Inside a robot's chest, one piece should carry the computer and its two circuit boards, so that they can be mounted on the bench and slid in from the front. Zero is the computer's centre; x is across, z up.

The chest's side plates have their inner faces at x = ±59, with M3 holes at z = -50 and -14. On the way in you pass a screw head on each side plate, 7.6 across and 2.2 high, at z = 1. There is room from z = -74 to 58.

The computer goes on the front: 90 x 70, 230 g, M3 threads in its back at x = ±41, z = ±22. Two circuit boards go on the back on pillars with M3 studs 6 long. One is 108 x 62, centred at z = -33; the other is 108 x 52, at z = 28. Their holes are 4.5 in from the edges. Expect falls, and warm air. 100 a year.

Everything hangs on one upright plate, 117.8 wide and 123 high, with the computer on one face and the boards on the other. It is 6 mm thick for two reasons: the pillars' studs are 6 long, and the side plates' M3 screws enter its edges.

The computer's screws come from the back through plain holes, and have to be in before the boards cover them.

Behind each board the plate is cut away, 70 wide and 50 or 40 high. That saves weight and leaves air between board and computer. A 16 mm web between the two windows keeps the plate stiff, and the frame round them holds all the threads.

The screw heads on the way in would catch a straight edge, so each side has a notch 16 high and 2.9 deep, against a head of 7.6 by 2.2.

A plate 118 wide would fill the gap of 118 and leave no play to slide it in. So it is 117.8 wide, 0.1 less on each side; the screws then draw the side plates against it.

It is 6061-T6, milled from one face and then faced to thickness, with the edge threads in a jig.

CAD program (FreeCAD, mm):

```python
"""Board plate. Stands across the frame: the computer on its front, power board and hub on its back.
z counts from the floor under the robot, so the computer's centre is at z = 700; the front face is y = 0."""

import FreeCAD as App
import Part
from FreeCAD import Vector

CORNER = 3  # inside corners that a 5 mm cutter leaves
POCKET_CORNER = 6
CLEARANCE = {2: 2.2, 2.5: 2.9, 3: 3.4, 4: 4.5, 5: 5.5}
TAP_DEPTH = 8.3
CHEST_SCREW = (113, 701)
FRAME_X = 59
END_PLAY = 0.2  # of the plate between the side plates, so that it slides in
DECK_T = 6
SHELL_POST = 8
BOARD_PLATE_Z = (634, 757)
BOARD_PLATE_SCREW_Z = (650, 686)
COMPUTER_Z = 700
COMPUTER_HOLES = (41, 22)
POWER_BOARD, POWER_BOARD_Z = (108, 62), 667
HUB_BOARD, HUB_BOARD_Z = (108, 52), 728
BOARD_HOLE_INSET = 4.5
X = Vector(1, 0, 0)
Y = Vector(0, 1, 0)
BOTH = (1, -1)


def corners(x, y):
    return [(i * x, j * y) for i in BOTH for j in BOTH]


def block(xs, ys, zs):
    sizes = [abs(b - a) for a, b in (xs, ys, zs)]
    return Part.makeBox(*sizes, Vector(min(xs), min(ys), min(zs)))


def pocket(xs, zs, radius=POCKET_CORNER):
    box = block(xs, (0, DECK_T), zs)
    return box.makeFillet(radius, [e for e in box.Edges if e.BoundBox.YLength > DECK_T / 2])


def across(width, middle=0):
    return middle - width / 2, middle + width / 2


def holes(points, way, d, depth):
    """Holes that start at the points and run along way."""
    return [Part.makeCylinder(d / 2, depth, Vector(*p), way) for p in points]


def tapped(points, way, m, depth=TAP_DEPTH):
    return holes(points, way, m, depth)


def plain(points, way, m, depth):
    return holes(points, way, CLEARANCE[m], depth)


def board_holes(size):
    return corners(size[0] / 2 - BOARD_HOLE_INSET, size[1] / 2 - BOARD_HOLE_INSET)


plate = block(across(2 * FRAME_X - END_PLAY), (0, DECK_T), BOARD_PLATE_Z)
cuts = []
for size, z in ((POWER_BOARD, POWER_BOARD_Z), (HUB_BOARD, HUB_BOARD_Z)):
    cuts.append(pocket(across(2 * COMPUTER_HOLES[0] - 2 * DECK_T), across(size[1] - 2 * DECK_T, z)))
    cuts += tapped([(x, 0, z + v) for x, v in board_holes(size)], Y, 3, DECK_T)
cuts += plain([(x, 0, COMPUTER_Z + v) for x, v in corners(*COMPUTER_HOLES)], Y, 3, DECK_T)
for s in BOTH:
    cuts.append(pocket((s * (FRAME_X - CORNER), 2 * s * FRAME_X), across(2 * SHELL_POST, CHEST_SCREW[1]), CORNER))  # passes the screw head on the side plate
    cuts += tapped([(s * (FRAME_X - END_PLAY / 2), DECK_T / 2, z) for z in BOARD_PLATE_SCREW_Z], X * -s, 3)

result = plate.cut(cuts).removeSplitter()
Part.show(result)
```
